- The touch key and lamp window on top of a robot vacuum cleaner: lit icons show through it, and a finger on it starts a run.
- It lies in an oval rim. Datum: the rim's ledge, z up. The recess above the ledge is 28.9 x 9.9 mm and 1.1 mm deep; the opening below is 26 x 8 mm.
- A sensing spring, 6.5 mm across, presses up against its middle with 0.6 N. Its top must lie at z 0.
- Three lamps shine up through the opening. They should be invisible when off.
- A hand may press on it with 30 N. It is wiped with household cleaners.
- 60,000 a year.

Light has to pass, the lamps have to vanish when off, and a finger has to be sensed through the plate. Dark-tinted acrylic from a polished mould does all three, and its hard surface resists scratches. Cleaners with alcohol can craze it, which is to be tested.

The outline is an oval of 28.8 x 9.8 mm, 0.05 mm clear of the recess all round. It rests on the ledge by 1.4 mm at the ends and 0.9 mm along the sides, which is where the adhesive goes.

It is 1.4 mm thick. Taken as a strip 8 mm wide across the 8 mm opening, 30 N gives 60 / 2.6 = 23 MPa, well below what acrylic bears, and the finger stays close to the spring. The plate then stands 0.3 mm above the rim, so a finger finds it; its upper edge is rounded by 0.3 mm.

The underside is flat, so the spring touches it fully. The gate is there too, over the opening and clear of ledge and lamps.

CAD program (FreeCAD, mm):

```python
"""Panel window. z counts from the floor under the robot, so the rim's ledge, the brief's z 0, lies at 72.2."""

import FreeCAD as App
import Part
from FreeCAD import Vector

TOP = 73
PANEL_W = 31
PANEL_H = 12
PANEL_LEDGE = 72.2


def oval(w, h, z):
    r = h / 2
    x = w / 2 - r
    return Part.Face(Part.Wire([
        Part.LineSegment(Vector(-x, -r, z), Vector(x, -r, z)).toShape(),
        Part.Arc(Vector(x, -r, z), Vector(x + r, 0, z), Vector(x, r, z)).toShape(),
        Part.LineSegment(Vector(x, r, z), Vector(-x, r, z)).toShape(),
        Part.Arc(Vector(-x, r, z), Vector(-x - r, 0, z), Vector(-x, -r, z)).toShape(),
    ]))


def softened(solid, radius):
    """The solid with the rim of its top rounded."""
    top = solid.BoundBox.ZMax
    rim = [e for e in solid.Edges if abs(e.CenterOfMass.z - top) < 1e-3]
    return solid.makeFillet(radius, rim)


window = oval(PANEL_W - 2.2, PANEL_H - 2.2, PANEL_LEDGE).extrude(Vector(0, 0, TOP + 0.6 - PANEL_LEDGE))

result = softened(window, 0.3)
Part.show(result)
```
